This part carries a toy robot's hand on its wrist and turns it about the hand's centre line, 90 degrees each way. Distances run forward along that line from the wrist's tilt axis.

- Rear bearing: 11.2 mm bore, 23.65 to 26.2.
- Front bearing: 14.2 mm bore in a wall from 46.4 to 48.
- Sensor: 7.1 mm bore with a flat 3.05 from centre, 21.05 to 23.65.
- Driving pinion: 14 teeth, module 0.6, 12 mm off the line, teeth from 29 to 33.8; ratio 26:14.
- Hand: 14.04 mm bore from 48.4, then a pocket 17.3 mm wide and, in mid-range, 22.2 mm high, 50.17 to 52.22. Its halves close round you.
- Stop posts in the wrist: 44 to 46.6, either side, 8.3 to 10.7 mm out, tops 3.4 mm below the line.

Five wires, 2.3 mm as a bundle, pass through the middle. Forced by a child between the stops, it passes up to 0.28 N m, where a clutch at the pinion slips. At a stop the clutch gives no relief: 30 N on the hand's edge, 32 mm out, is about 1 N m. Hand and load bend it with 0.15 N m. 100,000 a year.

Bearing, gear, stop and sensor drive all sit on one line, so I mould them as one piece in acetal, which runs well in plastic bores and makes good teeth.

From the rear: a 7 mm stub with a flat turns the sensor. An 11 mm journal follows, then the gear with 26 teeth, 4 mm wide; at 0.28 N m its teeth carry 0.28 / 0.0078 = 36 N. A 16 mm collar bears against the inside of the front wall, and the 14 mm journal runs through it. The journals are about 22 mm apart, so 0.15 N m of bending loads them with only 7 to 9 N. The wrist takes a push on the hand's front: the hand meets it after 0.4 mm, and with 0.13 mm of play at the flange this part moves back by 0.53 mm at most. So the rear journal starts at 24.4, 0.75 mm ahead of the sensor, and the stub runs on to it; with the usual running room of 0.2 mm, the journal would press on the sensor first.

The hand traps a flange of 17 x 22 mm, whose corners carry the torque without screws. A lug on the collar meets the posts about 5 degrees past each end of the range, which limits the wires' twist to about 95 degrees each way. It is 5 mm wide to withstand a child: 1 N m presses on it with 101 N, 2.5 mm out from its root, and bends that root of 5 x 1.6 mm at 101 x 2.5 / 6.7 = 38 MPa, where acetal yields at about 65. A lug 2.8 mm wide would bend at about 113 MPa and give way.

The bore is 4 mm through the stub, to leave 1 mm beside the flat, and widens to about 7 mm ahead of it.

CAD program (build123d, mm):

```python
"""Roll spigot. Along z: the potentiometer's flat, rear journal, gear, thrust collar with its stop lug, hollow journal, and the flange that the palm traps. In mid-range y points up."""

import math
from build123d import *

DRAFT = 1.0
PUSH_GAP = 0.75  # from the sensor to the rear journal, so that a pushed hand meets the wrist first
SHIFT = 0.3
ROLL_GEAR = (0.6, 26)
POT_SHAFT = 7
POT_FLAT = 3
ROLL_FACE = 48
ROLL_CLUTCH, ROLL_WALL = (26, -12), (23.65, 26.2)  # where the pinion's clutch starts along z, and its place in y; the wall with the rear bearing, from and to
SPIGOT_D, SPIGOT_REAR, SPIGOT_BORE = 14, 11, 7


def spot(axis, a, b, h):
    """The point (a, b) of an outline, at h along its axis."""
    return {"z": Vector(a, b, h), "y": Vector(a, h, b), "x": Vector(h, a, b)}[axis]


def polar(radius, angle, centre=(0, 0)):
    return centre[0] + radius * math.cos(math.radians(angle)), centre[1] + radius * math.sin(math.radians(angle))


def rect(a0, a1, b0, b1, radius=0):
    return [(a0, b0, radius), (a1, b0, radius), (a1, b1, radius), (a0, b1, radius)]


def outline(corners, h=0, axis="z", inset=0, least=0.2):
    """The sketch of an outline, moved inward by inset; a rounded corner keeps the least radius."""
    points = [Vector(*c[:2]) for c in corners]
    ways = [(q - p).normalized() for p, q in zip(points, points[1:] + points[:1])]
    sense = math.copysign(1, sum(p.cross(q).Z for p, q in zip(points, points[1:] + points[:1])))
    runs = []
    for corner, point, before, after in zip(corners, points, ways[-1:] + ways, ways):
        turn = math.atan2(before.cross(after).Z, before.dot(after))
        point += Vector(0, 0, sense).cross(before + after) * (inset / (1 + before.dot(after)))
        if len(corner) < 3 or not corner[2]:
            runs.append([point])
            continue
        radius = max(corner[2] - inset * sense * math.copysign(1, turn), least)
        reach = radius * math.tan(abs(turn) / 2)
        runs.append([point - before * reach, point + (after - before).normalized() * (radius / math.cos(turn / 2) - radius), point + after * reach])
    runs, edges = [[spot(axis, p.X, p.Y, h) for p in run] for run in runs], []
    for run, following in zip(runs, runs[1:] + runs[:1]):
        if len(run) == 3:
            edges.append(Edge.make_three_point_arc(*run))
        if (following[0] - run[-1]).length > 1e-5:
            edges.append(Edge.make_line(run[-1], following[0]))
    return Face(Wire(edges))


def profile(corners, inset=0):
    """The half section (radius, z) of a round piece, to revolve about Z."""
    return outline(corners, 0, "y", inset)


def prism(corners, start, end, axis="z", inset=0, taper=DRAFT, edge=0):
    """An extrusion that is widest at start and draws in toward end, where its edge may be rounded."""
    way = spot(axis, 0, 0, end - start)
    solid = Solid.extrude(outline(corners, start, axis, inset, 0.2 + way.length * math.tan(math.radians(taper))), way)
    if taper:
        sides = solid.faces().sort_by(Axis((0, 0, 0), way))[1:-1]
        solid = solid.draft(sides, Plane(spot(axis, 0, 0, start), z_dir=way), taper)
    return solid.fillet(edge, solid.faces().sort_by(Axis((0, 0, 0), way))[-1].edges()) if edge else solid


def turned(corners, at=(0, 0), axis="z", inset=0):
    """A body of revolution from its half section (radius, place along the axis)."""
    corners = [(c[0] or -inset, *c[1:]) for c in corners]
    return Solid.revolve(profile(corners, inset), 360, Axis.Z).transform_shape(Plane(spot(axis, *at, 0), spot(axis, 1, 0, 0), spot(axis, 0, 0, 1)).reverse_transform)


def cone(at, d, start, end, axis="z", taper=0.6, edge=0):
    """A pin or bore that is d across at its end, and wider by its draft at its start."""
    return turned([(0, start), (d / 2 + abs(end - start) * math.tan(math.radians(taper)), start), (d / 2, end, edge), (0, end)], at, axis)


def put(*solids, pair=False, within=None, mode=Mode.ADD):
    """Adds features to the piece in hand; pair repeats them on the right side, within trims them to a body."""
    solids = [*solids, *(s.mirror(Plane.XZ) for s in solids if pair)]
    add([part for s in solids for part in (s & within if within else s).solids()], mode=mode)


def cut(*solids, pair=False):
    put(*solids, pair=pair, mode=Mode.SUBTRACT)


def pitch_radius(gear):
    module, teeth = gear
    return module * (teeth / 2 + SHIFT * (teeth < 12))


def teeth_sketch(gear, span=None, hub=0):
    """Involute teeth, 20 degrees, with one tooth on +x; span (from, to) keeps a sector of them on a round hub."""
    module, teeth = gear
    base, tip, root = module * teeth / 2 * math.cos(math.radians(20)), pitch_radius(gear) + module, pitch_radius(gear) - 1.25 * module
    involute = lambda angle: math.tan(angle) - angle
    thick = (math.pi / 2 + 2 * SHIFT * (teeth < 12) * math.tan(math.radians(20)) - 0.12) / teeth + involute(math.radians(20))
    half = lambda r: math.degrees(thick - involute(math.acos(min(base / r, 1))))
    low, edges = max(base, root), []
    places = [360 * k / teeth for k in (range(math.ceil(span[0] * teeth / 360), math.floor(span[1] * teeth / 360) + 1) if span else range(teeth))]
    for place in places:
        point = lambda r, side: polar(r, place + side * half(r))
        for side in (-1, 1):
            edges.append(Edge.make_three_point_arc(point(low, side), point((low + tip) / 2, side), point(tip, side)))
            if low > root:
                edges.append(Edge.make_line(point(root, side), point(low, side)))
        edges.append(Edge.make_line(point(tip, -1), point(tip, 1)))
        if not span or place != places[-1]:
            edges.append(Edge.make_three_point_arc(point(root, 1), polar(root, place + 180 / teeth), polar(root, place + 360 / teeth - half(root))))
    if span:
        first, last = places[0] - half(root), places[-1] + half(root)
        flare = math.degrees(math.acos(hub / root)) * 0.9
        edges += [Edge.make_line(polar(root, last), polar(hub, last + flare)), Edge.make_line(polar(root, first), polar(hub, first - flare)),
                  Edge.make_three_point_arc(polar(hub, last + flare), polar(hub, (first + last) / 2 + 180), polar(hub, first - flare))]
    return Face(Wire(edges))


def toothed(gear, start, end, **sector):
    extrude(teeth_sketch(gear, **sector).moved(Pos(0, 0, start)), end - start, dir=(0, 0, 1))


def flatted(d, flat):
    """A round section with one flat toward +x."""
    side = math.sqrt(d * d / 4 - flat * flat)
    return Face(Wire([Edge.make_three_point_arc((flat, side), (-d / 2, 0), (flat, -side)), Edge.make_line((flat, -side), (flat, side))]))


gear, face, stub, journal = ROLL_CLUTCH[0] + 4, ROLL_FACE, ROLL_WALL[0] - 2.8, ROLL_WALL[0] + PUSH_GAP
with BuildPart() as spigot:
    extrude(flatted(POT_SHAFT, POT_FLAT).moved(Pos(0, 0, stub)), journal - stub, dir=(0, 0, 1))
    put(cone((0, 0), SPIGOT_REAR, gear, journal, taper=0.55))
    toothed(ROLL_GEAR, gear, gear + 4)
    revolve(profile([(0, gear + 4), (6.4, gear + 4), (6.4, face - 3.6), (8, face - 3.5), (8, face - 1.9), (SPIGOT_D / 2, face - 1.8), (SPIGOT_D / 2, face + 2.6), (0, face + 2.6)]), Axis.Z)
    # the stop lug is 5 mm wide, to withstand 1 N m at the posts
    put(prism(rect(-2.5, 2.5, 7, 10.4, 0.3), face - 3.5, face - 1.9, taper=0), *[prism(rect(-11, 11, face + 2.3, face + 4.1), 0, way * 8.5, "x", taper=0.6) & prism(rect(-8.5, 8.5, -11, 11, 2), face, face + 5, taper=0) for way in (1, -1)])
    cut(turned([(0, 20), (2, 20), (2.06, journal + 1.6), (SPIGOT_BORE / 2 - 0.06, journal + 2.6), (SPIGOT_BORE / 2 + 0.2, face + 5), (0, face + 5)]))

result = spigot.part
```
